A rod antenna must stand plumb on a robot's lid that slopes by 20°. This part makes up the angle; one goes above the lid and one below.

- Antenna: an M16 stem, 32 mm long under its shoulder. Shoulder and nut are hexagons of 19 mm across flats.
- Between the two parts lie the 2 mm lid and a 3 mm backing plate, both with an 18.5 mm hole.
- The nut is 3 mm thick, and a cable plug needs the last 8 mm of the stem.
- Load: the nut's clamping force, and 20 N sideways at the tip of the rod, 235 mm up.
- Indoors, 0 to 40 °C, with an occasional drip.
- 240 a year.

The nut and the antenna's shoulder must both bear squarely while the lid leans, so each wedge has one level face and one cut at 20°. Turned over, the same piece fits below the lid.

Lid and backing measure 5.3 mm along the upright stem. With the nut and the plug's thread taken off, 15.7 mm is left for two wedges. At 5.5 mm in the middle each, they leave nearly 5 mm in hand, and the thin edge is still 1.3 mm.

The 23 mm diameter covers the hexagon's corners, which measure 21.9 mm. The bore is 16.3 mm, so the stem can't lean in the larger lid hole. Fitted dry, the printed faces wouldn't seal that hole: a drip could creep under them and run down the stem into the robot. Both faces of the upper wedge are therefore bedded in a film of neutral-cure silicone, and the nut is tightened while it is soft. The wedge overlaps the lid hole by over 2 mm all round, which gives the film its land.

The tip load gives 4.7 N m. The shoulder bears only on its hexagon less the bore, 104 mm², so this makes about 12 MPa at a corner. The nut is tightened to 4 N m: with a torque factor of 0.2 it clamps with 1.25 kN, another 12 MPa. PA12 yields at about 45 MPa, so it bears the 24 MPa together with a factor of nearly 2. The torque must be kept to, as at 20 N m the clamping alone would reach 60 MPa and crush the wedge. Printing from nylon powder gives the sloping face without a fixture, and the material doesn't corrode against the lid.

CAD program (OpenSCAD, mm):

```openscad
// Antenna wedge. A pair of these holds the antenna upright on the sloping lid; the upper one is bedded in sealant on both faces.

$fn = 96;

DECK_X = 86;
KNEE_FRONT = -84;
KNEE_REAR = 222;
SIDE_SLOPE = tan(20);
END_SLOPE = tan(15.5);
ANTENNA = [-160, 197];
WEDGE_D = 23;
WEDGE_H = 5.5;
eps = 0.01;

function roof_normal(x, y) = [
    SIDE_SLOPE * (x > DECK_X ? 1 : x < -DECK_X ? -1 : 0),
    END_SLOPE * (y > KNEE_REAR ? 1 : y < KNEE_FRONT ? -1 : 0),
    1
];

// Everything below the roof plane, which crosses the axis at z = -WEDGE_H
module below_roof() {
    n = roof_normal(ANTENNA[0], ANTENNA[1]);
    multmatrix([
        [1, 0, 0, 0],
        [0, 1, 0, 0],
        [-n[0], -n[1], 1, -WEDGE_H],
        [0, 0, 0, 1]
    ])
        translate([-WEDGE_D, -WEDGE_D, -2 * WEDGE_D])
            cube(2 * WEDGE_D);
}

module wedge() {
    difference() {
        translate([0, 0, -2 * WEDGE_H])
            cylinder(d = WEDGE_D, h = 2 * WEDGE_H);
        translate([0, 0, -2 * WEDGE_H - eps])
            cylinder(d = 16.3, h = 2 * WEDGE_H + 2 * eps);
        below_roof();
    }
}

wedge();
```
